Please design the front corner upright of a robot cabin; one design should serve left and right. We need 40 a year. Heights are from the floor.

Side rails butt against its back, 90 mm behind the cabin's front face, centred 22.5 mm in from the cabin's outer side at heights of 92.5, 822.5, 867.5, 1,712.5, 1,922.5 and 1,967.5. Cross members butt against its inner side, 45 mm in from the cabin's outer side and centred 22.5 mm behind the front, at the same heights except 1,712.5. Each centre carries an M8 button-head screw, head 14 mm, driven by a 5 mm key. The roof sheet lies at 1,990. Below is a levelling foot with an M10 stud, 22.5 mm behind the front and 22.5 mm in from the outer side; its lock nut ends at 45 and the stud at 74.

6 mm wall sheets end at the upright in 8 mm rubber channels. Allow 1.7 kN down, plus an 11 kg door reaching 614 mm out on hinges 694 mm apart. Indoors, glass dust.

The rails' ends leave a space 45 by 90 mm, which is a stock size of slotted profile. I saw it from 6063-T6 to 1,945 mm, from the foot's lock nut to the roof. Its 8 mm slots take the wall channels and, anywhere along the post, nuts for hinges.

The M8 heads sit inside the slots, so each screw needs only a 7 mm hole right through the post for its key: six front to back and five across. Because they go right through, the same post fits left and right. All are drilled in one jig.

The front core is tapped M10, 32 mm deep, for the 29 mm of stud that enters. Strength isn't the issue: 1.7 kN on about 1,300 mm² is 1.3 MPa, and the door pulls its upper hinge with 11 × 9.81 × 307 ÷ 694 = 48 N.

The model, in FreeCAD:

```python
"""Front post, upright. z = 0 is its lower end, 45 mm above the floor; x = y = 0 is the middle of its section, 45 mm behind the cabin's front, which lies towards -y."""

import FreeCAD as App
import Part
from FreeCAD import Vector

PITCH = {10: 1.5}
CORE = {8: 6.8, 10: 8.5}  # tap drills
RUN_OUT = 3  # pitches of plain hole under a blind thread
P = 45  # profile with 8 mm slots and M8 cores, anodised as sold
SLOT, SLOT_LIP, SLOT_DEPTH, SLOT_SKIN, SLOT_WIDE, KEY_HOLE = 8.2, 4.5, 14.5, 2, 26, 7
POST_FOOT, BASE_RAIL, TABLE, TABLE_THICK = 45, 115, 900, 10
BEAM_TOP, MID_TOP, ROOF = TABLE - TABLE_THICK, 1735, 1990
LENGTH = ROOF - POST_FOOT
CORES = (-P / 2, P / 2)


def both(half):
    return half + [(x, -y) for x, y in half[::-1]]


def prism(points):
    """A closed outline in XY, extruded over the post's length."""
    corners = [Vector(x, y, 0) for x, y in points]
    return Part.Face(Part.makePolygon(corners + corners[:1])).extrude(Vector(0, 0, LENGTH))


def profile():
    """Slotted profile, 45 along x and 90 along y."""
    face, wide, floor = P / 2, SLOT_WIDE / 2, P / 2 - SLOT_DEPTH
    room = [(face - SLOT_SKIN, wide), (wide + 2.2, wide), (floor, floor - 2.2)]
    lip = [(face + 1, SLOT / 2), (face - SLOT_LIP, SLOT / 2), (face - SLOT_LIP, 7), (face - SLOT_SKIN, 7)]

    body = Part.makeBox(P, 2 * P, LENGTH, Vector(-P / 2, -P, 0))
    body = body.makeFillet(2, [e for e in body.Edges if abs(e.Length - LENGTH) < 1e-6])

    slot = prism(both(lip + room))
    slots = [(y, angle) for y in CORES for angle in (0, 180)] + [(CORES[1], 90), (CORES[0], -90)]
    voids = [slot.rotated(Vector(0, 0, 0), Vector(0, 0, 1), angle).translated(Vector(0, y, 0)) for y, angle in slots]
    voids += [Part.makeCylinder(CORE[8] / 2, LENGTH, Vector(0, y, 0)) for y in CORES]

    for x in (-(P - 9.5) / 2, (P - 9.5) / 2):
        for y in (-(2 * P - 9.5) / 2, (2 * P - 9.5) / 2):
            voids.append(Part.makeBox(5.5, 5.5, LENGTH, Vector(x - 5.5 / 2, y - 5.5 / 2, 0)))

    web = [(face - SLOT_SKIN, 7.5), (wide, 7.5), (6, SLOT_DEPTH)]
    voids.append(prism(both(web + [(-x, y) for x, y in web[::-1]])))
    return body.cut(voids)


def tapped(body, point, m, depth):
    """Blind thread going up from point, with the tap drill's run-out and point."""
    r, deep = CORE[m] / 2, depth + RUN_OUT * PITCH[m]
    body = body.cut(Part.makeCylinder(m / 2, depth, point))
    body = body.cut(Part.makeCylinder(r, deep, point))
    return body.cut(Part.makeCone(r, 0, 0.6 * r, point + Vector(0, 0, deep)))


def across_x(z, y):
    return Part.makeCylinder(KEY_HOLE / 2, P, Vector(P / 2, y, z), Vector(-1, 0, 0))


def across_y(z):
    return Part.makeCylinder(KEY_HOLE / 2, 2 * P, Vector(0, P, z), Vector(0, -1, 0))


ends = [BASE_RAIL - P / 2, BEAM_TOP - 1.5 * P, BEAM_TOP - P / 2, ROOF - 1.5 * P, ROOF - P / 2]
sides = ends + [MID_TOP - P / 2]

post = tapped(profile(), Vector(0, -P / 2, 0), 10, 32)
for z in sides:
    post = post.cut(across_y(z - POST_FOOT))
for z in ends:
    post = post.cut(across_x(z - POST_FOOT, -P / 2))

result = post
Part.show(result)
```
